Upper half of a drone's slide-in battery case; it is never reopened. Datum: middle plane, case front, case underside.

- Tray: rim at height 7.8, 32.6 wide, 66.2 long, 1 mm walls; inner front corners rounded to 0.6 mm, rear wall open 17 mm wide for the latch, front wall 10.3 mm wide for the drone's power plug.
- Bay roof above: height 15.15.
- Cell: 30 wide, 8.4 to 61.4 from the front, height 2.8 to 12.8. It swells with age and must meet only flat, padded faces; the pads are 1.5 mm foam, on top and at the rear end.
- Two cell tabs, 4 wide, 7 to each side, run forward to a board 5.2 to 6.8 from the front.
- Charging socket on the board: 7.6 wide, height 8.1 to 10.8, facing forward. Its plug must not push the board into the cell.
- Latch on the tray: 15 wide, upper face at height 1.0 near the rear, ending 70.5 from the front. A thumb lifts it at least 0.8 mm at its catch, 57.5 from the front; it must never reach the cell. The fingers need something to squeeze against.
- 100,000 a year.

The cell decides the inside. With a 1 mm roof the top pad is squeezed from 1.5 to 1.1 mm, and the cell still has room to swell. At the rear a flat wall hangs down 1.15 mm behind the cell and backs the end pad. It ends at height 3.05, about 2 mm above the latch. The latch can lift clear of its catch but meets this wall before it can reach the cell.

Between board and cell hangs a 1 mm bulkhead, which takes the charging plug's push into the case. Two 5 mm gaps let the tabs through. The front wall is notched for the socket.

Outside, at the rear, a 15 mm wide ledge with a raised lip lies above the latch's tab, so thumb and finger can pinch the two together.

The lid is injection-moulded ABS and is welded to the tray, since it never opens again. Front tongues and the outer two of three rear braces locate it for that; the middle one stands over the latch, where the tray has no wall, and only backs the end wall.

The tongues' outer front corners have a 0.6 mm radius, since square ones would run about 0.15 mm into the tray's rounded ones. From the rim up the tongues reach 0.2 mm further out, into the lid's own walls. Carried straight up, they would stand 0.05 mm off those walls just above the rim, a slit that no mould can form.

Round the rim runs the ridge that melts in ultrasonic welding, 0.3 mm high and 0.6 mm wide at its foot; a flat rim would spread the heat over its whole 1 mm and weld unevenly. The ridge stops short of the tray's openings for the latch and the drone's power plug, where it would have nothing to weld to.

The part in CadQuery (millimetres):

```python
"""Battery lid. The case's front is at y = -15 and its underside at z = 24.2; y runs to the rear, z up."""

import math
import cadquery as cq

DRAFT = 0.7
REAR_HUB_Z = 15.8
HUB_H = 7
HUB_PLAY = 0.2
PLATE_T = 1.2
SPLIT_Z = REAR_HUB_Z + HUB_H + HUB_PLAY
FLOOR_Z = SPLIT_Z + PLATE_T
PACK_HALF, PACK_FRONT, PACK_REAR, PACK_Z, PACK_SPLIT, PACK_TOP, PACK_WALL = 16.3, -15, 48.3, FLOOR_Z, 32, 39.1, 1
PACK_PLAN = [(PACK_HALF, PACK_FRONT, 1.6), (PACK_HALF, PACK_REAR, 2), (8.6, 51.2, 12)]
CELL_L = 53
CELL_Y = -6.6
CELL_Z = 27
CELL_BOARD_Y, CELL_TAB_X, CELL_TAB_W, END_WALL_Y = (-9.8, -8.2), 7, 4, CELL_Y + CELL_L + 1.15
LATCH_W = 15
LATCH_END = 55.5
HEADER_W = 11


def tan(degrees):
    return math.tan(math.radians(degrees))


def both(half):
    """A whole outline from its left half."""
    return [*half, *[(-x, *rest) for x, *rest in reversed(half)]]


def rectangle(x0, x1, y0, y1):
    return [(x0, y0), (x1, y0), (x1, y1), (x0, y1)]


def outline(points, z=0, inset=0):
    """A closed wire through anticlockwise corners (x, y, radius), moved inward by inset."""
    corners = [cq.Vector(p[0], p[1], 0) for p in points]
    runs = []
    for k, corner in enumerate(corners):
        come, go = (corner - corners[k - 1]).normalized(), (corners[(k + 1) % len(corners)] - corner).normalized()
        corner = corner + cq.Vector(0, 0, 1).cross(come + go) * (inset / (1 + come.dot(go)))
        turn = math.atan2(come.cross(go).z, come.dot(go))
        if len(points[k]) < 3 or not points[k][2]:
            runs.append([corner])
            continue
        radius = max(points[k][2] - inset * math.copysign(1, turn), 0.25)
        reach = radius * math.tan(abs(turn) / 2)
        runs.append([corner - come * reach, corner + (go - come).normalized() * (radius / math.cos(turn / 2) - radius), corner + go * reach])
    path = cq.Workplane("XY", origin=(0, 0, z)).moveTo(runs[0][0].x, runs[0][0].y)
    for run, following in zip(runs, runs[1:] + runs[:1]):
        if len(run) == 3:
            path = path.threePointArc(run[1], run[2])
        path = path.lineTo(following[0].x, following[0].y)
    return path.close().val()


def ruled(wires):
    return cq.Workplane(obj=cq.Solid.makeLoft(list(wires), True))


def prism(points, root, tip, draft=DRAFT, inset=0):
    """An outline that has its size at the tip and grows toward the root."""
    return ruled([outline(points, root, inset - abs(tip - root) * tan(draft)), outline(points, tip, inset)])


def pack_half(tip, share=0.0):
    """The tray (tip at the bottom) or the lid (tip at the top), or with share their inside."""
    way = math.copysign(1, tip - PACK_SPLIT)
    return prism(both(PACK_PLAN), PACK_SPLIT - way * share, tip - way * PACK_WALL * share, inset=0.1 + PACK_WALL * share)


def pack_port(tip):
    """The notch in the front wall: the tray's for the drone's power plug, or the lid's for the charging socket."""
    half, depth = (HEADER_W / 2 - 0.4, -5.8) if tip < PACK_SPLIT else (4, 3.2)
    return prism(rectangle(-half, half, PACK_FRONT - 3, PACK_FRONT + 2), PACK_SPLIT - math.copysign(1, depth), PACK_SPLIT + depth)


def bulkhead(x0, x1, root, tip):
    """Stands between board and cell, and takes the charging plug's push into the case."""
    return prism(rectangle(x0, x1, CELL_BOARD_Y[1] + 0.1, CELL_BOARD_Y[1] + 1.1), root, tip)


ceiling, low, cheek = PACK_TOP - 0.5, CELL_Z + 0.25, LATCH_W / 2 + 1.7
feet = {-cheek: low, 0: low + 1, cheek: low}  # the middle brace ends clear of the lifted latch
braces = [prism(rectangle(x - 0.5, x + 0.5, END_WALL_Y + 0.6, LATCH_END), ceiling, foot) for x, foot in feet.items()]

lid = pack_half(PACK_TOP).faces(">Z").edges().fillet(0.6)
for y, high in ((50.6, 1.2), (LATCH_END - 2, 2.2)):  # a ledge with a lip, to pinch against the latch's tab
    lid = lid.union(prism(rectangle(-LATCH_W / 2, LATCH_W / 2, y, LATCH_END - 1), PACK_SPLIT, PACK_SPLIT + high, 0))

inside = pack_half(PACK_TOP, 1)
for brace in braces:
    inside = inside.cut(brace)
lid = lid.cut(inside).cut(pack_port(PACK_TOP))

tongue, stem = ([(PACK_HALF - 2.1, PACK_FRONT + 1.08 - out), (PACK_HALF - 1.08 + out, PACK_FRONT + 1.08 - out, 0.6 + out), (PACK_HALF - 1.08 + out, PACK_FRONT + 3.5), (PACK_HALF - 2.1, PACK_FRONT + 3.5)]
                for out in (0, 0.2))  # tongues and braces locate it in the tray; above the rim the tongues' stems run into the walls
locator = prism(tongue, PACK_SPLIT, PACK_SPLIT - 1.2, 0).union(prism(stem, ceiling, PACK_SPLIT))
lid = lid.union(locator).union(locator.mirror("YZ"))
for brace in braces:
    lid = lid.union(brace.intersect(pack_half(PACK_Z, 1.05)))

end_wall = prism(rectangle(-cheek - 0.5, cheek + 0.5, END_WALL_Y, END_WALL_Y + 1.2), ceiling, low)  # flat, for the cell's end pad; it stops the latch short of the cell
bevel = (
    cq.Workplane("YZ")
    .polyline([(END_WALL_Y - 1, low), (END_WALL_Y + 0.4, low), (END_WALL_Y - 1, low + 3.5)])
    .close()
    .extrude(2 * cheek, both=True)
)
lid = lid.union(end_wall.cut(bevel))

tab_in, tab_out = CELL_TAB_X - CELL_TAB_W / 2 - 0.5, CELL_TAB_X + CELL_TAB_W / 2 + 0.5
side_bulkhead = bulkhead(tab_out, PACK_HALF - 0.7, ceiling, PACK_SPLIT)
lid = (
    lid.union(bulkhead(-tab_in, tab_in, ceiling, PACK_SPLIT))
    .union(side_bulkhead)
    .union(side_bulkhead.mirror("YZ"))
)

ridge, hollow = (ruled([outline(both(PACK_PLAN), PACK_SPLIT, foot), outline(both(PACK_PLAN), PACK_SPLIT - 0.3, tip)]) for foot, tip in ((0.22, 0.5), (0.82, 0.54)))
ridge = ridge.cut(hollow)
for half, y in ((HEADER_W / 2, PACK_FRONT), (LATCH_W / 2 + 1.5, PACK_REAR)):
    ridge = ridge.cut(prism(rectangle(-half, half, y - 6, y + 6), PACK_SPLIT + 1, PACK_SPLIT - 1, 0))
lid = lid.union(ridge)  # melts in ultrasonic welding; none over the tray's openings for power plug and latch

result = lid
```
